- Closes a two-part rivet through a shears handle: wood, a 2.5 mm steel tang, wood.
- It is pressed into a mating barrel with a 2.8 mm bore, 7.5 mm deep. The barrel is 8.5 mm long under its own head.
- When closed, the undersides of the two heads are 10.1 mm apart.
- Its head drops into a counterbore 6.1 mm across and 1.2 mm deep, and must end flush so that the palm does not feel it.
- Load: up to 250 N across the rivet. Three rivets share a 300 N squeeze, but it is centred close to the rear one. It must also stay shut as the wood swells and shrinks.
- Rain and wet hands. It stays visible on the finished handle.
- Needed: 300,000 a year, closed on a bench press.

A flush head leaves nothing to bend over, and the palm would feel a screwdriver slot, so this half holds by interference alone. I make it in C260 brass, which does not rust and heads well cold. One blow forms it from wire, which suits 300,000 a year, and the stem is then knurled.

- **Stem diameter:** 2.82 mm in the 2.8 mm bore. The press fit holds without splitting the barrel.
- **Stem length:** 8 mm. The barrel's mouth lies 10.1 − 8.5 = 1.6 mm below this head, so 6.4 mm of stem enters. It stops 1.1 mm short of the bottom of the bore, and the heads can clamp the wood first.
- **Tip:** a 0.4 mm chamfer finds the bore under the press.
- **Head:** 6 mm across and 1.2 mm high, to fill the counterbore flush.

The part in CadQuery (millimetres):

```python
"""Male rivet."""

import cadquery as cq

RIVET_HEAD_D = 6
RIVET_HEAD_H = 1.2
BARREL_BORE = 2.8
STEM_D, STEM_L = BARREL_BORE + 0.02, 8  # knurled press fit
LEAD_IN = 0.4

head = cq.Workplane("XY").circle(RIVET_HEAD_D / 2).extrude(RIVET_HEAD_H)
stem = (
    cq.Workplane("XY")
    .circle(STEM_D / 2)
    .extrude(-STEM_L)
    .faces("<Z")
    .edges()
    .chamfer(LEAD_IN)
)

result = head.union(stem)
```
